Both wheels of a jaw crusher are pressed onto the ends of its shaft, and each needs a retainer that clamps the hub against its inner stop, outdoors in rain and dust; that makes 80 a year. Measured from the hub's outer face, the shaft ends 10 mm inside the 130 mm bore and has three M20 threads, 40 mm deep, on a 42 mm radius; the screws are tightened to 200 N m, or 200 / (0.2 × 0.02) = 50 kN each. The hub is 230 mm across, its bore has a 2 mm chamfer, and its keyway opens through the face with corners 74 mm from the axis.

The clamp force must reach the hub and not the shaft's end. I therefore make a stepped disc, turned from S235 bar and drilled in a jig. Its spigot is 8 mm long in a 10 mm recess, so 2 mm stays free and all 150 kN goes into the hub.

The spigot is 129.7 mm across and centres the plate with 0.15 mm a side. It also stiffens it: the screws pull about 25 mm inside the edge of the bore, and there the plate is 14 + 8 = 22 mm thick. A plain 14 mm disc would see (22 / 14)² = 2.5 times the bending stress.

The flange is 160 mm across. It bears on a ring 13 mm wide outside the chamfered bore, and covers the keyway's corners at 74 mm radius. Three 22 mm holes clear the screws.

CAD program (OpenSCAD, mm):

```openscad
// End plate.

$fn = 192;

WHEEL_BORE = 130;
WHEEL_CHAMFER = 2;
END_PLATE_D = 160;
END_PLATE = 14;
END_BOLTS = 3;
END_CIRCLE = 42;
END_SPIGOT_D = WHEEL_BORE - 0.3;  // centres the end plate in the hub, and stiffens it under its bolts
END_SPIGOT = 8;
END_BOLT_CLEAR = 22;
eps = 0.01;

module plate_body() {
    rotate_extrude()
        polygon([
            [0, -END_SPIGOT],
            [END_SPIGOT_D / 2 - WHEEL_CHAMFER, -END_SPIGOT],
            [END_SPIGOT_D / 2, -END_SPIGOT + WHEEL_CHAMFER],
            [END_SPIGOT_D / 2, 0],
            [END_PLATE_D / 2, 0],
            [END_PLATE_D / 2, END_PLATE - WHEEL_CHAMFER],
            [END_PLATE_D / 2 - WHEEL_CHAMFER, END_PLATE],
            [0, END_PLATE]
        ]);
}

module bolt_holes() {
    for (i = [0 : END_BOLTS - 1])
        rotate([0, 0, i * 360 / END_BOLTS])
            translate([END_CIRCLE, 0, -END_SPIGOT - eps])
                cylinder(d = END_BOLT_CLEAR, h = END_SPIGOT + END_PLATE + 2 * eps);
}

difference() {
    plate_body();
    bolt_holes();
}
```
